A humidity gauge for saunas shows its reading with one black pointer, turned directly by a very soft spiral spring. The gauge hangs on a wall, so the pointer's own weight disturbs the reading.

Requirements, with radii from the spindle's axis:
- fits a hub with a 2.55 mm spigot under a 5.2 mm cap, and is clamped from behind by a 3 mm ring; the hub allows 0.2 mm of thickness
- scale marks begin at 32 mm and must not be covered
- 2.1 mm free to the dial behind and 1.7 mm to the glass in front
- spring rate 0.11 N mm/rad; 2.7 degrees is 1 % of humidity, and weight may cost no more than 1 %
- visible from 2 m, with the direction unmistakable
- 30,000 a year, 100 °C and steam

Weight decides this part. I blank it from 0.2 mm 5052 aluminium in a compound die, eye and outline together, and paint it black.

The blade is 1.2 mm wide and reaches 32 mm, just up to the marks. A 6.8 mm tail on the other side is short enough that nobody mistakes it for the tip. It does not balance the blade: the excess, 25.2 mm long, weighs 16 mg and acts at 19.4 mm, which gives 0.003 N mm. Divided by 0.11 N mm/rad that is 0.028 rad, or 0.6 % of humidity with the pointer level. A counterweight would cure it but add load to the bearing, so I leave it out.

A 5.2 mm disc round the eye matches the hub's cap and gives the clamp its seat. The eye is 2.65 mm, an easy fit on the spigot yet smaller than the 3 mm ring. Corners are rounded to 0.3 mm for the die.

The part in CadQuery (millimetres):

```python
"""Pointer."""

import cadquery as cq

CORNER_R = 0.3
POINTER_L, POINTER_TAIL, POINTER_W, POINTER_T = 32, 6.8, 1.2, 0.2
HUB_D = 5.2
EYE_D = 2.65

hub = cq.Workplane("XY").circle(HUB_D / 2).extrude(POINTER_T)

pointer = (
    cq.Workplane("XY")
    .center((POINTER_L - POINTER_TAIL) / 2, 0)
    .rect(POINTER_L + POINTER_TAIL, POINTER_W)
    .extrude(POINTER_T)
    .edges("|Z")
    .fillet(CORNER_R)
    .union(hub)
    .edges("|Z")
    .filter(lambda e: abs(e.Center().x) < HUB_D / 2)
    .fillet(CORNER_R)
    .faces(">Z")
    .workplane(origin=(0, 0, 0))
    .hole(EYE_D)
)

result = pointer
```
